- Ties a drone's propeller and rotor bell to the motor's bearings. Heights are on the motor's axis, from the motor's mounting face.
- Two bearings with 8 mm bores, at -2 to 4 and 16 to 22; inner rings are 11.5 mm outside. A wave washer fills 0.5 mm above the upper one.
- A retaining disc is drawn against the lower bearing by an M3 screw that enters 7 mm.
- The bell's hub, 2 mm thick, rests at height 30. The propeller yoke sits on it; both have 4 mm centre bores.
- Screws from above enter 4 mm: two M3, 5 mm either side of the axis, and two M2.5, 5.5 mm either side, square to them.
- Thrust is 81 N upward; speed reaches 8,900 rpm.
- Damp air.
- 960 a year.

Thrust must not hang on a press fit, so the shaft ends in a flange that the propeller screws pull on directly. The flange is 16 mm across and 7 mm thick. The threads are 4.8 mm deep, and with the drill's run-out and point they still end inside it.

Under the flange a 10.5 mm collar bears on the wave washer and keeps the flange 1 mm off the bearing, so it can't rub on the shield or the outer ring. The 8 mm journal runs through both bearings and ends level with the lower one's face. There a 9 mm deep M3 thread takes the retaining screw.

On top, a 4 mm nose centres the bell and stands 2.5 mm into the yoke, so both run true to the same diameter. Stainless 303 turns and taps easily and needs no plating in damp air. The journal and its thread are cut first; the shaft is then held by the journal in a collet to turn the flange and nose true to it.

CAD program (build123d, mm):

```python
"""Shaft. The propeller is screwed to its flange, so no fit or bond carries the thrust."""

import math
from build123d import *

M25_CORE = 2.05
M3_CORE = 2.5
EDGE = 0.3  # broken edges
LEAD_IN = 0.5
PILOT_H = 2
BEARING_BORE = 8
BEARING_W = 6
BEARING_Z = (-PILOT_H, 16)
COLUMN_TOP = BEARING_Z[1] + BEARING_W
BELL_TOP = 32
BELL_T = 2
BELL_SCREW_Y = 5.5
WAVE_T = 0.5
COLLAR_D, COLLAR_Z = 10.5, COLUMN_TOP + WAVE_T
FLANGE_D, FLANGE_Z, FLANGE_TOP = 16, COLLAR_Z + 0.5, BELL_TOP - BELL_T
FLANGE_THREAD, FLANGE_SPARE = 4.8, 0.8
NOSE_D, NOSE_PILOT, NOSE_PLAY = 4, 2.5, 0.02
SHAFT_THREAD = 9
PROP_SCREW_X = 5


def half_section(points):
    """A turned piece's section, as (radius, z)."""
    with BuildSketch(Plane.XZ) as section:
        Polygon(*points, align=None)
    return section.sketch


PROP_SCREWS = [(PROP_SCREW_X, 0), (-PROP_SCREW_X, 0)]
BELL_SCREWS = [(0, BELL_SCREW_Y), (0, -BELL_SCREW_Y)]


def tapped_hole(d, core, thread, at=Plane.XY, spare=2):
    """What a tap and its drill take out of a blind hole that runs toward -z of the plane."""
    point = core / 2 / math.tan(math.radians(59))
    with BuildPart() as hole:
        revolve(half_section([(0, 0), (0, -thread - spare - point), (core / 2, -thread - spare), (core / 2, -thread), (d / 2, -thread), (d / 2, 0)]), Axis.Z)
    return at * hole.part


journal, pilot, end = BEARING_BORE / 2, (NOSE_D - NOSE_PLAY) / 2, BELL_TOP + NOSE_PILOT
with BuildPart() as shaft:
    revolve(half_section([
        (0, BEARING_Z[0]), (journal - EDGE, BEARING_Z[0]), (journal, BEARING_Z[0] + EDGE), (journal, COLLAR_Z), (COLLAR_D / 2, COLLAR_Z), (COLLAR_D / 2, FLANGE_Z),
        (FLANGE_D / 2, FLANGE_Z), (FLANGE_D / 2, FLANGE_TOP), (pilot, FLANGE_TOP), (pilot, end - LEAD_IN), (pilot - LEAD_IN, end), (0, end)]), Axis.Z)
    for d, core, places in ((3, M3_CORE, PROP_SCREWS), (2.5, M25_CORE, BELL_SCREWS)):
        for x, y in places:
            add(tapped_hole(d, core, FLANGE_THREAD, Plane((x, y, FLANGE_TOP)), FLANGE_SPARE), mode=Mode.SUBTRACT)
    add(tapped_hole(3, M3_CORE, SHAFT_THREAD, Plane((0, 0, BEARING_Z[0]), z_dir=(0, 0, -1))), mode=Mode.SUBTRACT)

result = shaft.part
```
